- Joins two soft TPU bellows end to end inside a holder frame on a finger, and passes air between them.
- Datum: centre of the frame, y along the bellows.
- Frame: end walls 1.8 mm thick, outer faces at y ±9.5. Each has a round 7.8 mm seat, entered sideways through a 7.3 mm throat. About 6 mm of radius is free between the walls.
- Bellows on the -y side: a mouth of 10.4 mm bore and 12.4 mm outside, from y -12.5 to -10.3. Its last fold opens out behind that. The part must locate this end in the frame.
- Bellows on the +y side: a neck of 6.1 mm bore, from y 0.5 to 9.5, which passes the other wall and snaps into its seat.
- Air: +1 to -0.6 bar, with a clear way of at least 2 mm. Thrust 15 N out, 8 N in.
- 160,000 a year.

The two ends need different grips. In the wide mouth, an 11.3 mm shank stretches the bore by 9% and seals. A 13 mm crest just behind it snaps into the last fold and holds against the air. I estimate its grip at 23 N; first samples should be pulled to confirm it.

The mouth is too wide for the frame's seat, so the part carries the location itself. A shoulder takes the 15 N push outside the wall, a 7.7 mm waist sits in the seat, and a 10 mm bead inside takes the pull under vacuum.

At the other end a 7 mm crest stretches the neck by 15%. A 5.9 mm nose runs on under the wall, so the neck can't fold and slip out through the throat.

Acetal is stiff and snaps cleanly. The bore tapers from 4 mm to 3.8 mm in the middle, where the mould's two pins meet, and opens to 8 mm inside the large barb.

CAD program (OpenSCAD, mm):

```openscad
// Coupler.

$fn = 96;

GROOVE_R = 0.2;
NECK_D = 8.5;
NECK_L = 9;
WAIST_UNDER_WALL = 7.7;  // where a neck or a fitting passes a bracket's wall; it is round, so a bracket may sit at any roll
BEAD_D = 10;
BEAD_W = 1.8;
MOUTH_D = 12.4;
SHOULDER_T = 0.8;  // of the fitting, between the mouth and the bracket
BRACKET_L = 19;
BRACKET_WALL = 1.8;
NECK_BARB = [6.4, 7, 6, 5.6];  // its crest stretches the neck's bore by 15%
BARB_CONE = 3.5;
BARB_LAND = 0.4;
NOSE_D = 5.9;  // the barb runs on under the bracket's wall, so that the neck can't fold and slip through the slot
MOUTH_BARB = [11.3, 13, 10, 4.5];  // its shank stretches the mouth by 9%; its crest snaps into the last fold and holds it against the air
MOUTH_CONE = 1.7;  // the length of that barb's cone
MOUTH_CUP = 8;  // and its bore
COUPLER_BORE = 4;  // at the tip
COUPLER_WAIST = 3.8;  // in the middle
FLANGE_D = 9.4;
FLANGE_T = BRACKET_L - 2 * NECK_L;
END_PLAY = 0.15;
eps = 0.01;

// From a bracket's face, along y: the waist under its wall, the bead behind the wall, and the neck up to end.
module beaded(end) {
    middle = BRACKET_WALL + BEAD_W / 2;
    offset(r = -GROOVE_R) offset(delta = GROOVE_R) {
        polygon([
            [0, -eps], [WAIST_UNDER_WALL / 2, -eps], [WAIST_UNDER_WALL / 2, middle],
            [NECK_D / 2, middle], [NECK_D / 2, end + eps], [0, end + eps]
        ]);
        translate([(BEAD_D - BEAD_W) / 2, middle + END_PLAY / 3])
            circle(BEAD_W / 2);
    }
}

// Half outline of a barb that stands out from y = start.
function barb(sizes, start, cone = BARB_CONE) =
    let (shank = sizes[0], crest = sizes[1], tip = sizes[2], length = sizes[3],
         back = start + length - cone)
    [
        [shank / 2, start], [shank / 2, back], [crest / 2, back],
        [crest / 2, back + BARB_LAND], [tip / 2, start + length]
    ];

function behind(points) = [for (i = [len(points) - 1 : -1 : 0]) [points[i][0], -points[i][1]]];

FLANGE = [[FLANGE_D / 2, -FLANGE_T / 2], [FLANGE_D / 2, FLANGE_T / 2]];
NECK_TIP = FLANGE_T / 2 + NECK_L;
NECK_SPIGOT = concat(barb(NECK_BARB, FLANGE_T / 2), [[NOSE_D / 2, NECK_TIP]]);
MOUTH_ROOT = BRACKET_L / 2 + SHOULDER_T;
MOUTH_TIP = MOUTH_ROOT + MOUTH_BARB[3];

// The rear half of a fitting, up to y = end: the barb for a bellows' mouth, its shoulder, and the waist and bead that the bracket holds.
module mouth_spigot(end) {
    shoulder = [[0, BRACKET_L / 2], [MOUTH_D / 2, BRACKET_L / 2], [MOUTH_D / 2, MOUTH_ROOT]];
    polygon(behind(concat(shoulder, barb(MOUTH_BARB, MOUTH_ROOT, MOUTH_CONE), [[0, MOUTH_TIP]])));
    translate([0, -BRACKET_L / 2])
        beaded(BRACKET_L / 2 + end);
}

// The bore, from the cup in the mouth's barb to the neck's tip.
module bore() {
    cup = [
        [MOUTH_CUP / 2, MOUTH_ROOT + 1.6], [MOUTH_CUP / 2 + 0.1, MOUTH_TIP],
        [MOUTH_CUP / 2 + 0.1, MOUTH_TIP + eps], [-1, MOUTH_TIP + eps]
    ];
    polygon(concat(
        behind(concat([[COUPLER_BORE / 2, BRACKET_L / 2]], cup)),
        [
            [COUPLER_WAIST / 2, 0], [COUPLER_BORE / 2, NECK_TIP],
            [COUPLER_BORE / 2, NECK_TIP + eps], [-1, NECK_TIP + eps]
        ]
    ));
}

rotate([-90, 0, 0])
    rotate_extrude()
        difference() {
            union() {
                mouth_spigot(-FLANGE_T / 2);
                polygon(concat([[0, -FLANGE_T / 2]], FLANGE, NECK_SPIGOT, [[0, NECK_TIP]]));
            }
            bore();
        }
```
